- Keeps a robot's front support ball in place while it rolls every way.
- Datum: the floor under the ball's centre, z up.
- Ball: 12 mm steel, resting on the floor.
- Base plate above: underside at z = 14.4, with 2.4 holes at x = ±8.2. Tapping screws of 2.2 mm come down through it and reach z = 9.5.
- A separate seat lies against the plate and takes the ball's upward thrust. It is a 13.2 disc, 1.2 thick, cut flat at x = -6.0 and x = 5.4, with an 8 mm spigot down to z = 11.
- The ball must stay in when the robot is lifted, and go in without force.
- Side load under 1 N. Floor joints are up to 2 mm high.
- The plate's front edge lies 8.2 ahead of the ball's centre.
- Dry classroom dust; 3,000 a year.

The ball goes in from above, before the cup meets the plate, so nothing has to snap. The bowl leaves it 0.2 mm of play all round and closes to an 11.2 mm mouth, which a 12 mm ball cannot pass. Seen from above the bowl only narrows, so a plain core forms it.

The cup ends 2.8 mm over the floor and clears the 2 mm joints. It is 15.2 mm across at the top, inside the plate's edge, with a wall of about 1.3 mm beside the ball. The steel ball rubs dry, which suits acetal.

Two bosses carry 1.7 mm pilot holes, in which the screws find 4.9 mm of thread. The recess for the seat has a flat on each side, 6.2 mm from the axis, which leaves over 1 mm of wall beside each pilot. Four slots open the wall from the top. They widen upward by 3° a side, because the mould's halves shut along them.

CAD program (build123d, mm):

```python
"""Caster cup. z = 0 is the floor."""

from math import radians, tan
from build123d import *

UP = (Align.CENTER, Align.CENTER, Align.MIN)
DOWN = (Align.CENTER, Align.CENTER, Align.MAX)
SIDES = (-1, 1)
DRAFT = 1
SHUT_OFF = 3  # the lean of edges along which a mould's halves shut on each other
BOARD_T = 1.6
AXLE_Z = 21
MOTOR_H = 10
CHASSIS_TOP = AXLE_Z - MOTOR_H / 2
CHASSIS_Z = CHASSIS_TOP - BOARD_T
CASTER_SCREW_X = 8.2
BALL_D = 12
BALL_PLAY = 0.2
CUP_D, CUP_BOTTOM, CUP_BOSS_D, CUP_BOSS_Z, CUP_PILOT = 15.2, 2.8, 5, 7.3, 1.7
CUP_SLOT_W, CUP_SLOT_Z, CUP_LIP = 2.6, 8.5, 0.5
SEAT_D = 13.2
SEAT_FLATS = 12
SEAT_FLANGE_T = 1.2


def seat_section(play, z):
    """The flats leave wall round the caster's screws."""
    with BuildSketch(Plane.XY.offset(z)) as section:
        Circle(SEAT_D / 2 + play)
        Rectangle(SEAT_FLATS + 2 * play, CUP_D, mode=Mode.INTERSECT)
    return section.sketch


def cup_slots():
    """Four windows in the cup's wall; their edges lean."""
    with BuildPart() as slots:
        with BuildSketch(Plane.XY.offset(CUP_SLOT_Z)):
            with PolarLocations(CUP_D / 2 - 1, 4, 45):
                Rectangle(4, CUP_SLOT_W)
        extrude(amount=CHASSIS_Z - CUP_SLOT_Z, taper=-SHUT_OFF)
    return slots.part


inside, lean = BALL_D / 2 + BALL_PLAY, tan(radians(DRAFT / 2))
depth, slots = CHASSIS_Z - CUP_BOTTOM, cup_slots()
with BuildPart() as cup:
    with Locations((0, 0, CUP_BOTTOM)):
        Cone(CUP_D / 2 - depth * lean, CUP_D / 2, depth, align=UP)
    fillet(cup.edges().sort_by(Axis.Z)[0], 1.2)
    with BuildSketch(Plane.XY.offset(CHASSIS_Z)):
        SlotCenterToCenter(2 * CASTER_SCREW_X, CUP_BOSS_D)
    extrude(amount=CHASSIS_Z - CUP_BOSS_Z, dir=(0, 0, -1), taper=DRAFT)
    with BuildSketch(Plane.XZ):  # the bowl leaves the ball its play down to the lip, whose mouth is 0.8 narrower than the ball
        lip = CUP_BOTTOM + CUP_LIP
        mouth = (inside ** 2 - (BALL_D / 2 - lip) ** 2) ** 0.5
        with BuildLine():
            Polyline((mouth, lip), (mouth, 0), (0, 0), (0, CHASSIS_Z), (inside + 0.08, CHASSIS_Z), (inside, BALL_D / 2))
            RadiusArc((inside, BALL_D / 2), (mouth, lip), inside)
        make_face()
    revolve(axis=Axis.Z, mode=Mode.SUBTRACT)
    extrude(seat_section(BALL_PLAY, CHASSIS_Z), amount=-SEAT_FLANGE_T, mode=Mode.SUBTRACT)
    add(slots, mode=Mode.SUBTRACT)
    with Locations(*[(s * CASTER_SCREW_X, 0, CUP_BOSS_Z) for s in SIDES]):
        Cylinder(CUP_PILOT / 2, depth, align=UP, mode=Mode.SUBTRACT)
        with Locations((0, 0, CHASSIS_Z - CUP_BOSS_Z)):  # lead-in
            Cone(CUP_PILOT / 2, CUP_PILOT / 2 + 0.3, 0.3, align=DOWN, mode=Mode.SUBTRACT)

result = cup.part
```
